- This part joins the lower terminal of a vacuum capacitor to its ceramic tube, and is part of the vacuum wall.
- Datum: the terminal's flat top, z = 0, 67 mm across, with a 16.94 mm spigot on the axis.
- The alumina tube, 115 mm outside and 103 mm inside, has its metallised end at z = 15.5. It is brazed there at about 780 °C.
- A 96 mm electrode plate is brazed to the inside of the floor, and must lie parallel to the ceramic's end.
- The opposite electrode, at up to 15 kV, reaches down to z = 6.3 at 46.5 mm radius. Keep 3 mm from it.
- It bears 1 bar from outside and carries 70 A rms at 13.56 MHz.
- Yearly need: 300. Any tooling must pay for itself.

Oxygen-free copper conducts, brazes cleanly and yields. Yielding matters because copper shrinks about 10 millionths per kelvin more than alumina: over 110 mm and 760 K that is 0.8 mm.

At this volume the cup is spun from 1.5 mm sheet over a mandrel. The wall therefore never closes inwards: it rises from a 104 mm floor, flares by 18°, and turns out into a flat lip of 115 mm.

Two facing cuts follow spinning. The lip is faced to 0.8 mm, so that it gives way to the ceramic as the joint cools. The inside of the floor is faced by 0.2 mm over 99.5 mm, parallel to the lip, which seats the electrode plate square.

The inner wall is 101 mm across, which leaves about 4 mm to the opposite electrode. The 17 mm hole fits the terminal's spigot with 0.06 mm for braze.

The model, in build123d:

```python
"""Lower cup."""

from math import radians, tan
from build123d import *

ENVELOPE_D = 115
CUP_D, CUP_H, FLARE_FROM, FLARE, LIP_R, LIP_T = 104, 15.5, 7, 18, 1, 0.8
CUP_T = 1.5
FACED_D, FACED = 99.5, 0.2  # the seat in the floor, parallel to the lip, keeps the electrode upright
CUP_R = 0.5  # inside corner, which leaves the spun shoulder a little rounder
SPIGOT_D = 17
ON_BASE = (Align.CENTER, Align.CENTER, Align.MIN)
CUT = Mode.SUBTRACT


def disc(d, z0, z1, mode=Mode.ADD):
    """A round step or bore on the axis of the piece being built."""
    with Locations((0, 0, z0)):
        Cylinder(d / 2, z1 - z0, align=ON_BASE, mode=mode)


def cup_line(depth, hole, rim):
    """A cup's section from hole to rim, this far under its outer face: floor, wall, flare and lip."""
    wall, knee, lip = CUP_D / 2 - depth, FLARE_FROM + depth * tan(radians(FLARE / 2)), CUP_H - LIP_T + depth
    corners = [(wall, depth), (wall, knee), (wall + (lip - knee) * tan(radians(FLARE)), lip)]
    with BuildLine() as line:
        Polyline((hole / 2, depth), *corners, (rim / 2, lip))
        for at, r in zip(corners, (CUP_R + CUP_T - depth, CUP_H + depth, LIP_R + depth)):
            fillet(line.vertices().sort_by_distance(at)[0], r)
    return line.wire()


hole = SPIGOT_D
seat = CUP_T - FACED

sides = [cup_line(depth, hole, ENVELOPE_D) for depth in (0, CUP_T)]
with BuildPart() as p:
    with BuildSketch(Plane.XZ):
        with BuildLine():
            add(sides)
            for end in (0, -1):
                Line(*[side.vertices().sort_by(Axis.X)[end] for side in sides])
        make_face()
    revolve()
    split(bisect_by=Plane.XY.offset(CUP_H), keep=Keep.BOTTOM)  # faced thin, the lip yields to the ceramic
    disc(FACED_D, seat, seat + FACED, CUT)

result = p.part
```
